A quadcopter's satellite antenna needs a cover that lets radio waves through from the whole sky and stands a 30 N knock. It sits on a round base 58 mm across, whose centring lip is 54.6 mm across and 1.2 mm high, its upper outer edge bevelled by 0.4 mm; measured from that seam, the receiver's board lies with its top at zero, its square antenna of 25 mm rises 4 mm in the middle, and two 2.2 mm tapping screws, 18 mm to each side of the centre, come up through base and board to 5 mm above the seam. Fifty covers are needed a year.

Metal or carbon would screen the antenna, so the cap is PA12, powder-printed because 50 a year do not call for a mould.

It is half of a flat ellipsoid, 58 mm across and 9.5 mm high, with a wall of 1.5 mm at the crown and the rim that thins to 1.3 mm between them. The curve has no edge to catch on a net and stiffens the thin wall. At the antenna's corners, 17.7 mm from the centre, the inside is still 6.1 mm high, so 2 mm stay free above the 4 mm antenna.

Two bosses of 4.8 mm hang from the roof down to the seam. They press on the board, so the same two screws clamp cap, board and base. Their 1.8 mm pilot holes are 5.8 mm deep, 0.8 mm more than the screws reach, and stop short of the roof's outer face, so the outside stays closed.

The model, in build123d:

```python
"""Puck cap."""

from build123d import *

TAPPER_PILOT = 1.8
PUCK_D = 58
PUCK_RISE = 9.5
PUCK_WALL = 1.5
PUCK_SCREW_R = 18
UP = (Align.CENTER, Align.CENTER, Align.MIN)
CUT = Mode.SUBTRACT
PUCK_SCREWS = [(0, s * PUCK_SCREW_R) for s in (-1, 1)]


def dome(radius, rise):
    with BuildSketch(Plane.XZ) as s:
        Ellipse(radius, rise)
        Rectangle(radius + 1, rise + 1, align=(Align.MIN, Align.MIN), mode=Mode.INTERSECT)
    return s.sketch


with BuildPart() as p:
    revolve(dome(PUCK_D / 2, PUCK_RISE), Axis.Z)
    revolve(dome(PUCK_D / 2 - PUCK_WALL, PUCK_RISE - PUCK_WALL), Axis.Z, mode=CUT)
    with Locations(*PUCK_SCREWS):
        Cylinder(2.4, 6.6, align=UP)
        Cylinder(TAPPER_PILOT / 2, 5.8, align=UP, mode=CUT)

result = p.part
```
